A 670 g camera lies lens down on a plywood plate in a survey drone and is strapped to it, and this part goes between them to spare the camera from the airframe's buzz and from scuffing. Measured from the lens axis, the camera's face is 120 x 67 mm with its long edges rounded to R4, its barrel is 58 mm across, the plate's hole is 66 mm, and strap slots begin 33.5 mm either side along the short direction. It sees up to 3 g, 0 to 40 °C and dust, it must stay in place when the camera is lifted out, and 2,000 are used a year.

A soft sheet with a flat outline is all this needs, so it is die cut from 3 mm foam and glued to the plate, where it stays when the camera comes out.

It takes the camera's full 120 x 67 mm, so its long edges end where the strap slots begin. The corners are R3. The 60 mm hole gives the barrel 1 mm all round.

That leaves necks of only 3.5 mm beside the hole, mostly over the plate's larger opening. They carry almost nothing, but they keep the two halves together as one piece that is easy to place. Between its rounded edges the camera's face is flat for 59 mm, and about 3,800 mm² of that is backed by the plate, so 20 N at 3 g presses with about 5 kPa. How much vibration it takes out is still to be tested.

The model, in CadQuery:

```python
"""Camera pad."""

import cadquery as cq

CAMERA = (120, 67, 45)
PAD, PAD_CORNER, PAD_HOLE = 3, 3, 60

result = (
    cq.Workplane("XY")
    .rect(CAMERA[0], CAMERA[1])
    .extrude(PAD)
    .edges("|Z")
    .fillet(PAD_CORNER)
    .faces(">Z")
    .workplane()
    .hole(PAD_HOLE)
)
```
